- A toothed wheel on the motor shaft of a robot joint. A bolt drops between its teeth and stops the joint when power fails.
- Speed when caught: up to 2,500 rpm, either way.
- Bolt: 4 mm wide, 2 mm thick, 1 g, pushed radially inward by a 1 N spring. Its tip waits 21.5 mm from the axis and travels 3.5 mm.
- Shaft: a tolerance ring, 25 mm outside and 4 mm long, lets the wheel slip at 1.3 N m.
- Room: a fixed collar of 43 mm bore surrounds it, with 5.5 mm along the shaft.
- Torque must not push the bolt back out.
- Repeated impacts, dry. 16 a year.

Time decides the teeth. The bolt needs √(2 × 0.0035 × 0.001 / 1) = 2.6 ms to drop, and at 2,500 rpm the wheel turns 15° each millisecond.

Four narrow teeth leave 60° in which the bolt can enter, or 4 ms. Six of the same teeth would leave 30°, or 2 ms, too short for the bolt to drop home.

Each flank lies flat against the bolt's side, so torque only presses across it. At the 1.3 N m slip torque that is about 70 N.

The wheel is 41 mm across, 1 mm clear of the collar. The gaps are 3.2 mm deep, so the bolt overlaps a tooth by 2.5 mm and never touches the bottom.

I laser-cut it from 4 mm C45 and harden it against the blows. The 25 mm bore is ground afterwards, because the slip torque depends on it.

The model, in build123d:

```python
"""Brake star L. Narrow teeth, so that the bolt drops in at full speed. Each flank lies flat on the bolt's side, and torque cannot push it out."""

import math
from dataclasses import dataclass
from build123d import *

CAP_HEAD = {2: 3.8, 3: 5.5, 4: 7, 5: 8.5, 6: 10, 8: 13}
BEARINGS = {6001: (12, 28, 8), 6004: (20, 42, 12), 6007: (35, 62, 14), 6008: (40, 68, 15), 6700: (10, 15, 4), 6702: (15, 21, 4), 6704: (20, 27, 4), 6801: (12, 21, 5), 6805: (25, 37, 7)}
BOARD_T = 1.6
BOARD_POST = 14
THERMAL_PAD = (7, 20, 3)
DISC_T = 2
DISC_GAP = 1.4
DISC_HUB = 4
STAR_T, STAR_TEETH, TOOTH_H, DROP_ANGLE, SLIP_RING_T = 4, 4, 3.2, 60, 0.5  # the bolt can drop while the star turns through DROP_ANGLE
BOLT = (4, 11, 2)
BOLT_Z = 6
ROLLER_RETAINER_T = 3
ROTOR_RETAINER_T = 2
ROTOR_LIP = 1


@dataclass(frozen=True)
class Joint:
    """One size of joint module. z = 0 is the torque sensor's output face."""

    name: str
    front: str  # the size of its output bearing
    rear: str  # the size of its gear and motor
    sensor_d: float
    sensor_t: float
    rim_pcd: float
    rim_screw: int
    pilot_d: float
    spoke: tuple  # length and width
    hub_pcd: float
    hub_screw: int
    hub_angles: tuple
    hub_dowels: tuple  # angle and radius: unlike radii, so that the sensor goes on one way only
    roller: tuple  # crossed roller bearing: bore, outside, width
    retainer_screws: int
    housing_d: float
    flange_d: float
    flange_pcd: float
    flange_t: float
    screws: tuple  # lengths at the rim, hub and flange
    cup_z: float
    gear_d: float
    gear_l: float
    spline_t: float
    spline_pcd: float
    spline_screws: int
    cup_d: float
    cup_room: float
    cup_bore: float
    cup_pcd: float
    cup_screws: tuple  # count, thread and length
    bearing: int
    rotor_seat: float
    stator: tuple  # bore, outside, stack
    tube_bearing: int
    seal_d: float
    motor_screw: float
    wave_t: float
    liner: tuple  # bore and outside
    lands: tuple  # where the end shield cools the board; a small motor's board needs only air
    nut_pin: float

    opening = property(lambda j: j.hub_pcd + CAP_HEAD[j.hub_screw] + 2.5)
    roller_z = property(lambda j: j.sensor_t + ROLLER_RETAINER_T + 1)
    roller_end = property(lambda j: j.roller_z + j.roller[2])
    hub_z = property(lambda j: j.sensor_t)
    tube_z = property(lambda j: j.hub_z - PILOT_H)
    spigot_d = property(lambda j: j.tube_d + 5)
    boss_d = property(lambda j: j.cup_pcd + CAP_HEAD[j.cup_screws[1]] + 2)  # the cup is backed only here; its diaphragm is free
    gear_end = property(lambda j: j.cup_z + j.gear_l)
    spline_z = property(lambda j: j.gear_end - j.spline_t)
    seat = property(lambda j: j.gear_end + ROTOR_RETAINER_T)  # the face that bears on the link
    flange_z = property(lambda j: j.seat - j.flange_t)
    stack_z = property(lambda j: j.seat + BEARINGS[j.bearing][2] + ROTOR_LIP + 3)
    rear_z = property(lambda j: j.stack_z + j.stator[2] + 4)
    motor_end = property(lambda j: j.rear_z + 2)
    back = property(lambda j: j.rear_z + max(6, BEARINGS[j.bearing][2] + 1))
    star_z = property(lambda j: j.back + BOLT_Z - STAR_T / 2)
    star_r = property(lambda j: BEARINGS[j.bearing][1] / 2 + 2)
    board_z = property(lambda j: j.back + BOARD_POST)
    land_z = property(lambda j: j.board_z - THERMAL_PAD[2])
    shaft_end = property(lambda j: j.board_z - DISC_GAP - DISC_T)
    tube_d = property(lambda j: BEARINGS[j.tube_bearing][0])
    tube_end = property(lambda j: j.board_z + BOARD_T + DISC_GAP + DISC_T + DISC_HUB)
    end_seat = property(lambda j: BEARINGS[j.bearing][0] - 1)
    lead_r = property(lambda j: min(j.stator[1] / 2 - 4, 26))


LARGE = Joint(
    name="L", front="L", rear="L",
    sensor_d=84, sensor_t=8, rim_pcd=74, rim_screw=4, pilot_d=64, spoke=(4, 8), hub_pcd=40, hub_screw=5, hub_angles=(0, 45, 135, 180, 225, 315), hub_dowels=((90, 21), (270, 19)),
    roller=(50, 66, 8), retainer_screws=8, housing_d=82, flange_d=102, flange_pcd=93.5, flange_t=16, screws=(12, 16, 25),
    cup_z=24, gear_d=85, gear_l=34, spline_t=10, spline_pcd=75, spline_screws=12, cup_d=62, cup_room=68, cup_bore=20, cup_pcd=30, cup_screws=(8, 6, 12),
    bearing=6805, rotor_seat=28, stator=(42, 69, 18), tube_bearing=6702, seal_d=21, motor_screw=60, wave_t=0.5, liner=(11.4, 12.7), lands=(10, 190, 280), nut_pin=2,
)
PILOT_H = 1.5
j = LARGE

root, far = j.star_r - TOOTH_H, 2 * j.star_r
flank = [Vector(BOLT[0] / 2, y).rotate(Axis.Z, -DROP_ANGLE / 2) for y in (0, far)]
with BuildSketch() as gap:
    Polygon(*flank, *(Vector(-p.X, p.Y) for p in flank[::-1]), align=None)
    Circle(root, mode=Mode.SUBTRACT)
    fillet(gap.vertices().filter_by(lambda v: math.hypot(v.X, v.Y) < j.star_r), 0.6)
with BuildPart() as star:
    with BuildSketch(Plane.XY.offset(j.star_z)):
        Circle(j.star_r)
        with PolarLocations(0, STAR_TEETH):
            add(gap.sketch, mode=Mode.SUBTRACT)
        Circle(j.end_seat / 2 + SLIP_RING_T, mode=Mode.SUBTRACT)
    extrude(amount=STAR_T)

result = star.part
```
